This is the former for the coil of a kicking solenoid, 50 a year. It holds about 620 turns of 1.0 mm enamelled wire, up to 47 mm in diameter plus 0.5 mm of tape all round, and a 25 mm steel plunger slides through it over a 70 mm stroke. From the face of the front steel plate, the rear plate begins at 88 mm; that one is 6.35 mm thick with a 28.3 mm hole through which the plunger enters. A steel shell with a bore of 51.15 mm surrounds the coil. At the front, a 25.2 mm bush flange, 2 mm thick, sits inside the former. Both coil leads leave sideways at the rear, through a 10 mm wide slot in the shell's last 8 mm. A nylon guide, 9.7 mm wide, carries them from the winding out through that slot and keeps them off the steel. The coil is pulsed at 250 V, and tight winding squeezes the bore by 0.1 to 0.2 mm.

The plunger rubs directly on this part, and the coil must be insulated from the steel inside it and at both ends. Acetal does both, and fifty a year are easily turned from rod. Outside, winding room and bore are cut in one chucking, so they run true to each other.

The bore is 25.3 mm. After the winding has closed it by up to 0.2 mm, the plunger still has 0.1 mm. The barrel is 29 mm, a wall of 1.85 mm, which leaves 9 mm of depth for the wire over a length of 76.9 mm.

The front cheek is 3 mm thick. The rear one is 8 mm, because a milled notch 10 mm wide takes the leads out through it. The notch goes through the cheek's whole thickness, so there the nylon guide insulates the leads in place of the acetal, and the coil must not be pulsed without it. Both are 50.9 mm across, to slide into the shell. A 28 mm spigot lines the rear plate's hole, so the plunger doesn't touch that steel. The length between the plates is 87.9 mm, so they clamp the shell and not the plastic.

The model, in OpenSCAD:

```openscad
// Bobbin.

$fn = 96;
eps = 0.01;

steel = 6.35;
coil_l = 88;
shell_d = 57.15;
bobbin_l = coil_l - 0.1;
bobbin_bore = 25.3;  // the bore has room to close under the winding
bobbin_barrel = 29;
bobbin_d = 50.9;
bobbin_cheeks = [3, 8];
bobbin_spigot = 28;
winding_end = bobbin_l - bobbin_cheeks[1];
lead_r = 19.6;
lead_slot = 10;

// A profile of (radius, z) turned about z.
module spun(profile) {
    rotate_extrude() polygon(profile);
}

// From the barrel out through the shell.
module lead_notch(width, start, depth) {
    translate([0, 0, start - eps])
        linear_extrude(depth + 2 * eps) {
            translate([lead_r, 0]) circle(d = width);
            translate([lead_r, -width / 2])
                square([shell_d / 2 + 5 - lead_r, width]);
        }
}

r = bobbin_d / 2;
barrel = bobbin_barrel / 2;
end = bobbin_l;

difference() {
    spun([
        [bobbin_bore / 2, 0],
        [r, 0],
        [r, bobbin_cheeks[0]],
        [barrel, bobbin_cheeks[0]],
        [barrel, winding_end],
        [r, winding_end],
        [r, end],
        [bobbin_spigot / 2, end],
        [bobbin_spigot / 2, end + steel],
        [bobbin_bore / 2, end + steel]
    ]);
    lead_notch(lead_slot, winding_end, bobbin_cheeks[1]);
}
```
